This is the beam between a painting robot's elbow and wrist. Positions run along its axis from the elbow's front face. That face is Ø200, with a central bore Ø48, 5 deep; gearbox screws fill it out to Ø180, and at 24° and 156° to Ø184. The wrist's base seats at 700 mm and centres on Ø168, over the last 3 mm. Six M6 screws on Ø153, the first at 0°, hold it.

Three drive shafts run inside, 63.75 mm off the axis at 15°, 90° and 165°. Each has two Ø30 bearings: one from 595.5 to 602.5, one from 642.5 to 655.5. Their pinions drive Ø105 wheels on the main axis, from 662 to 698, with only 0.12 mm of backlash. The wheels run in grease. Behind them the hollow shaft that carries the wrist's bore ends in a Ø48 tail, from 649 to 656, which needs a 48 × 58 × 5 lip seal. A 32 mm hose bundle comes along the arm and enters the wrist's Ø40 bore, and needs clamping points. A valve bracket sits at 90°, 104 mm off the axis, on four M8 screws in a 52 mm square about 578 mm.

The root carries about 310 N m, from weight that acts along the line from 0° to 180°. The shoulder motor has almost no torque to spare, so save weight. Solvent mist outside; 300 a year.

The shafts fill one half of the circle and the hoses need the other, so the section is a D. A half round of 86 mm radius, falling to 84, covers the shafts. Its flat side has a trough of 26 mm radius that leads the hoses to the wrist's bore. Two rows of five bosses, tapped M6, take the clamps.

The beam is a cored sand casting in A356 with 6 mm walls, painted. Against weight in that direction, the half ring alone has π × 83³ × 6 / 2 = 5.4 million mm⁴ and carries 310 N m at 5 MPa, so there is no case for heavier metal.

At the wrist the beam ends in a Ø174 collar, bored to Ø114 for the wheels. The bearing seats and the Ø168 spigot are cut in one set-up, because their positions set the gears' backlash; each seat is held to 0.04 mm.

At the elbow a Ø48 pilot centres the root, a 6 mm pin clocks it, and eleven M6 screws on Ø186 are placed to miss the gearbox screws.

The model, in CadQuery:

```python
"""Forearm."""

import math
import cadquery as cq

FOREARM = 1010
LEAD = 0.5  # lead-in chamfers
EDGE_BREAK = 1  # chamfer where a cut face meets the cast skin; it covers the casting's scatter
REGISTER_PLAY = 0.01
GAP = 0.5
PITCH = {3: 0.5, 4: 0.7, 5: 0.8, 6: 1, 8: 1.25, 10: 1.5, 12: 1.75, 16: 2}
CLEARANCE = {3: 3.4, 4: 4.5, 5: 5.5, 6: 6.6, 8: 9, 10: 11, 12: 13.5, 16: 17.5}
DOWEL = (6, 16)
DOWEL_TIGHT = 0.02
ELBOW_FRONT = 222
ROOT_R, ROOT_T, ROOT_SCREW_R = 100, 12, 93
ROOT_SCREWS = (0, 25, 60, 90, 120, 146)  # each way from the trough
ROOT_PILOT = (24, 4)
ROOT_SEAT, ROOT_SEAT_AT, ROOT_SEAT_X = (40, 4), 107, 11  # seats of the screw heads, cut from the rim: cutter, its circle, and floor
BEAM_R, BEAM_FLAT, TROUGH_R = (86, 84), -4, 26
BEAM_WALL, BULKHEAD = 6, -168
COLLAR_R, COLLAR_FROM, COLLAR_TO = 87, -141, -91  # along the beam, from the point where the wrist bends, 788 from the elbow's front face
COLLAR_SPIGOT, COLLAR_FLOOR, COLLAR_ROOM_R = (84, -88), -129, 57
COLLAR_PLUG = (14, -104)
ROW_Y, BOSS_X, BOSS_PITCH, BOSS_COUNT, BOSS_D, BOSS_HIGH = 55, 212, 71, 5, 13, 13
GUSSET_T, ROOT_GUSSET, TIP_GUSSET = 7, (150, 70), (70, 52)
SIDE_PAD, SIDE_PAD_X, SIDE_PAD_Z, SIDE_PAD_PITCH = (84, 76), 578, 104, 52
SHAFT_ANGLES = {"roll": 90, "bend": 165, "tool": 15}  # round the beam's axis, from +Y toward +Z
WRIST_MODULE, WRIST_PINION, WRIST_WHEEL = 1.5, 17, 68
SHAFT_R = WRIST_MODULE * (WRIST_PINION + WRIST_WHEEL) / 2
PINION_NEEDLE, PINION_BALL = (22, 30, 13), (17, 30, 7)  # RNA4903, which runs on the shaft itself; 6903
TAIL_SEAL = (48, 58, 5)
MOUNT_SCREW_R = 76.5
TAIL_SEAL_Z = -136.5
PINION_SHOULDER = -132.5
PINION_SPACER, PINION_BOSS = 40, (20, -198)  # between the bearings; radius and end of the boss that holds the rear one
RETAINER, RETAINER_OFF = (5.3, 15, 1.2), 20  # ISO 7093 washer that laps over the needle bearing's outer ring
TUBE = (22, 5)

WRIST_X = FOREARM - ELBOW_FRONT  # where the wrist bends, 788 from the elbow's front face; collar, seal and pinions are placed from here
COLLAR_X = WRIST_X + COLLAR_FROM
PINION_FLOOR = PINION_SHOULDER - PINION_NEEDLE[2] - PINION_SPACER - PINION_BALL[2]


def tan(angle):
    return math.tan(math.radians(angle))


def polar(r, angle):
    return r * math.cos(math.radians(angle)), r * math.sin(math.radians(angle))


def across(x):
    """A workplane across the beam, facing the wrist."""
    return cq.Workplane("YZ", origin=(x, 0, 0))


def broken(points):
    """The corners of a turned section; a third number chamfers that corner."""
    out = []
    for before, p, after in zip(points[-1:] + points, points, points[1:] + points[:1]):
        if len(p) == 2:
            out.append(p)
        else:
            out += [tuple(p[i] + (q[i] - p[i]) * p[2] / math.dist(p[:2], q[:2]) for i in (0, 1)) for q in (before, after)]
    return out


def turn(section, x=0):
    """Turn a section, given as radius and distance from x, round the beam's axis."""
    points = [(along, r) for r, along in broken(section)]
    return cq.Workplane("XY", origin=(x, 0, 0)).polyline(points).close().revolve(360, (0, 0, 0), (1, 0, 0))


def drill(face, points, d, deep, thread=0, thread_deep=0):
    """Blind holes. The workplane is the face that they enter, and its z points out of the work."""
    r, above = d / 2, 3
    wall = [(r, above), (r, -deep), (0, -deep - r / tan(70))]
    if thread:
        wall = [(thread / 2, above), (thread / 2, -thread_deep), (r, -thread_deep), *wall[1:]]
    tool = cq.Workplane("XZ").polyline([(0, above), *wall]).close().revolve(360, (0, 0, 0), (0, 1, 0)).val()
    return face.pushPoints(points).eachpoint(lambda loc: tool.moved(loc), True)


def tapped(face, points, thread, deep):
    pitch = PITCH[thread]
    return drill(face, points, thread - pitch, deep + 3 * pitch, thread, deep)


def shaft_points(r=SHAFT_R):
    return [polar(r, a) for a in SHAFT_ANGLES.values()]


def root_points(r=ROOT_SCREW_R):
    return [polar(r, way * a - 90) for a in ROOT_SCREWS for way in ((1, -1) if a else (1,))]


def beam_section(x, wall=0, edge=7):
    """The forearm's section: half round, with the hose trough in its flat side."""
    r = BEAM_R[0] + (BEAM_R[1] - BEAM_R[0]) * x / COLLAR_X - wall
    flat, trough, edge = BEAM_FLAT + wall, TROUGH_R + wall, edge - wall / 2
    # centres of the rounded edges
    high = flat + edge
    outer = math.sqrt((r - edge) ** 2 - high ** 2)
    inner = math.sqrt((trough + edge) ** 2 - high ** 2)
    # where they run into the round back and the trough
    back_y, back_z = outer * r / (r - edge), high * r / (r - edge)
    trough_y, trough_z = inner * trough / (trough + edge), high * trough / (trough + edge)
    return (
        across(x)
        .moveTo(inner, flat)
        .lineTo(outer, flat)
        .tangentArcPoint((back_y, back_z), relative=False)
        .threePointArc((0, r), (-back_y, back_z))
        .tangentArcPoint((-outer, flat), relative=False)
        .lineTo(-inner, flat)
        .tangentArcPoint((-trough_y, trough_z), relative=False)
        .threePointArc((0, trough), (trough_y, trough_z))
        .tangentArcPoint((inner, flat), relative=False)
        .close()
        .val()
    )


def beam(start, end, wall=0):
    return cq.Workplane(obj=cq.Solid.makeLoft([beam_section(start, wall), beam_section(end, wall)], True))


def boss_points():
    return [(BOSS_X + k * BOSS_PITCH, y) for k in range(BOSS_COUNT) for y in (ROW_Y, -ROW_Y)]


def make_gusset(y, x, way, long, high):
    root, tip = GUSSET_T / 2 + 1, GUSSET_T / 2 + 1 - 80 * tan(1.5)
    draft = (
        cq.Workplane("YZ")
        .polyline([(y - root, 0), (y + root, 0), (y + tip, -80), (y - tip, -80)])
        .close()
        .extrude(2 * COLLAR_X, both=True)
    )
    return (
        cq.Workplane("XZ", origin=(0, y, 0))
        .moveTo(x + way * 8, BEAM_FLAT - high)
        .lineTo(x, BEAM_FLAT - high)
        .lineTo(x, BEAM_FLAT + 3)
        .lineTo(x + way * long, BEAM_FLAT + 3)
        .lineTo(x + way * long, BEAM_FLAT + 1)
        .threePointArc((x + way * long * 0.45, BEAM_FLAT - high * 0.36), (x + way * 8, BEAM_FLAT - high))
        .close()
        .extrude(GUSSET_T, both=True)
        .intersect(draft)
    )


def forearm_skin():
    spigot, face = COLLAR_SPIGOT[0] - REGISTER_PLAY, COLLAR_SPIGOT[1]
    pilot = ROOT_PILOT[0]
    arm = beam(2, COLLAR_X + 6)
    arm = arm.union(turn([(0, -ROOT_PILOT[1]), (pilot, -ROOT_PILOT[1], LEAD), (pilot, 0), (ROOT_R, 0, EDGE_BREAK), (ROOT_R, ROOT_T - 0.5, 1.5), (0, ROOT_T + 3)]))
    arm = arm.union(turn([(0, COLLAR_FROM - 2), (COLLAR_R, COLLAR_FROM + 1, 1.5), (COLLAR_R, COLLAR_TO, LEAD), (spigot, COLLAR_TO), (spigot, face, LEAD), (0, face)], WRIST_X))
    for y in (ROW_Y, -ROW_Y):
        for x, way, (long, high) in ((ROOT_T - 2, 1, ROOT_GUSSET), (COLLAR_X + 3, -1, TIP_GUSSET)):
            arm = arm.union(make_gusset(y, x, way, long, high))
    # bosses for hose clamps
    arm = arm.union(
        cq.Workplane("XY", origin=(0, 0, BEAM_FLAT - BOSS_HIGH))
        .pushPoints(boss_points())
        .circle(BOSS_D / 2)
        .extrude(BOSS_HIGH + 2, taper=-9)
    )
    # pad for a valve bracket
    pad = cq.Sketch().rect(*SIDE_PAD).vertices().fillet(10)
    return arm.union(cq.Workplane("XY", origin=(SIDE_PAD_X, 0, SIDE_PAD_Z)).placeSketch(pad).extrude(-33, taper=-5))


def forearm_room():
    bosses = across(WRIST_X + PINION_BOSS[1]).pushPoints(shaft_points()).circle(PINION_BOSS[0]).extrude(BULKHEAD - PINION_BOSS[1])
    return beam(-12, WRIST_X + BULKHEAD, BEAM_WALL).cut(bosses)


def pinion_seat():
    """Steps of the bore for a pinion shaft: radius, and how far it goes."""
    return [(PINION_BALL[1] / 2 + 1, COLLAR_FLOOR), (PINION_BALL[1] / 2, PINION_FLOOR - 0.1), (TUBE[0] / 2 + 1.5, PINION_BOSS[1] - 1)]


def tail_seat():
    return [(TAIL_SEAL[1] / 2, TAIL_SEAL_Z), (TAIL_SEAL[0] / 2 + 1, COLLAR_FROM - 4)]


def bore(points, steps, top):
    """Stepped bores from the wrist's side, each step narrower and deeper than the one before."""
    tool = cq.Workplane("YZ")
    for r, end in steps:
        tool = tool.add(across(WRIST_X + end).pushPoints(points).circle(r).extrude(top - end).solids().vals())
    return tool


def forearm_holes():
    retainers = shaft_points(SHAFT_R - RETAINER_OFF)
    ring = [polar(MOUNT_SCREW_R, 60 * k) for k in range(6)]
    half = SIDE_PAD_PITCH / 2
    pads = [(SIDE_PAD_X + x, y) for x in (half, -half) for y in (half, -half)]
    root_face = cq.Workplane(cq.Plane((0, 0, 0), (0, 1, 0), (-1, 0, 0)))
    boss_face = cq.Workplane(cq.Plane((0, 0, BEAM_FLAT - BOSS_HIGH), (1, 0, 0), (0, 0, -1)))
    side = cq.Workplane(cq.Plane((WRIST_X + COLLAR_PLUG[1], *polar(COLLAR_R, COLLAR_PLUG[0])), (1, 0, 0), (0, *polar(1, COLLAR_PLUG[0]))))
    plug_deep = COLLAR_R - SHAFT_R - pinion_seat()[0][0] + 1
    return [
        across(-1.5).pushPoints(root_points()).circle(CLEARANCE[6] / 2).extrude(ROOT_SEAT_X + 4.5),
        drill(root_face, [(0, -ROOT_SCREW_R)], DOWEL[0] - DOWEL_TIGHT, DOWEL[1] / 2 + 1.5),  # it takes half of the dowel
        tapped(across(WRIST_X + PINION_SHOULDER), retainers, 5, 11),
        tapped(across(WRIST_X + COLLAR_SPIGOT[1]), ring, 6, 15),
        tapped(boss_face, boss_points(), 6, 10),
        tapped(cq.Workplane("XY", origin=(0, 0, SIDE_PAD_Z)), pads, 8, 13),
        side.workplane(offset=-plug_deep - 1.5).circle(12 / 2).extrude(plug_deep + 4.5),
    ]


def make_forearm():
    arm = forearm_skin().cut(forearm_room())
    arm = arm.cut(across(WRIST_X + COLLAR_FLOOR).circle(COLLAR_ROOM_R).extrude(COLLAR_SPIGOT[1] + 6 - COLLAR_FLOOR))
    for tool in bore([(0, 0)], tail_seat(), COLLAR_FLOOR + 1).vals():
        arm = arm.cut(tool)
    for tool in bore(shaft_points(), pinion_seat(), COLLAR_SPIGOT[1] + 1).vals():
        arm = arm.cut(tool)
    # recesses for the retaining washers
    arm = arm.cut(
        across(WRIST_X + PINION_SHOULDER)
        .pushPoints(shaft_points(SHAFT_R - RETAINER_OFF))
        .circle(RETAINER[1] / 2 + GAP)
        .extrude(COLLAR_FLOOR - PINION_SHOULDER)
    )
    arm = arm.cut(across(ROOT_SEAT_X).pushPoints(root_points(ROOT_SEAT_AT)).circle(ROOT_SEAT[0] / 2).extrude(ROOT_SEAT[1]))
    for holes in forearm_holes():
        arm = arm.cut(holes)
    return arm


result = make_forearm()
```
